In the middle of each locker bank a narrow removable panel carries all the latches. This part holds the panel's lower end.

- It sits between two upright 1.5 mm aluminium walls, 76 mm apart, to which it is joined for good. Its front face touches the panel's back.
- From the bank's floor up: the panel begins at 19 mm; its two M4 screws are at 30 mm, 30 mm to each side of the middle; a rail on the panel's back begins at 42 mm.
- The screws are driven from the front, and nobody can reach behind to hold a nut.
- Someone pulling a locked door with 300 N loads its latch, 290 mm above the floor and 22.5 mm to one side of the middle. The panel's upper screws are at 985 mm, so about 220 N reaches the two lower ones.
- 40 a year.

A plain plate is enough: 76 mm wide to fill the gap, and 37.5 mm high, from the floor to 4.5 mm below the rail. It is laser cut from 5052 aluminium, so that it welds to the walls, and needs no fold.

The thickness comes from the pull. The latch is off the middle, so the nearer screw takes up to 52.5/60 of the 220 N, or 193 N. It sits 8 mm from the welded edge, which makes 1.54 N m. If 20 mm of the plate's height works, 3 mm sheet sees about 51 MPa. At 1.5 mm, like the walls, it would be 205 MPa, and 5052 softened by welding yields near 90.

Two 5.4 mm holes take M4 clinch nuts, pressed in from behind before the plate is welded. They can't turn or fall out, and the pull draws them against the plate.

CAD program (FreeCAD, mm):

```python
"""Post foot. Welded between the two upright walls, behind the panel's lower end.

Heights count from the ground: the bank's floor is z = 502. The front faces -y.
"""

import FreeCAD as App
import Part
from FreeCAD import Vector

HALF_W = 465
DECK_Z = 500
WALL_T = 2
DOOR_DEEP = 18
GASKET_SET = 5.5
FACE_Y = HALF_W - DOOR_DEEP - GASKET_SET  # front of the panel
FACE_BACK = FACE_Y - WALL_T
POST_X = 38
PANEL_SCREW_X = 30
PANEL_SCREW_Z = (532, 1487)
POST_T = 3
POST_LAP = 7.5
CLINCH = {4: (5.4, 7.9), 5: (6.4, 8.7)}
SIDES = (-1, 1)  # left, right
Y = Vector(0, 1, 0)


def block(x0, x1, y0, y1, z0, z1):
    return Part.makeBox(x1 - x0, y1 - y0, z1 - z0, Vector(x0, y0, z0))


def pierce(shape, d, places, length=16):
    """Holes along the y of each place, reaching equally far to both sides."""
    return shape.cut([Part.makeCylinder(d / 2, length, p - Y * (length / 2), Y) for p in places])


PANEL_SCREWS = [[Vector(s * PANEL_SCREW_X, -FACE_Y, z) for s in SIDES] for z in PANEL_SCREW_Z]  # at its foot, and at its top

foot = block(-POST_X, POST_X, -FACE_BACK, POST_T - FACE_BACK, DECK_Z + WALL_T, PANEL_SCREW_Z[0] + POST_LAP)
foot = pierce(foot, CLINCH[4][0], PANEL_SCREWS[0])

result = foot
Part.show(result)
```
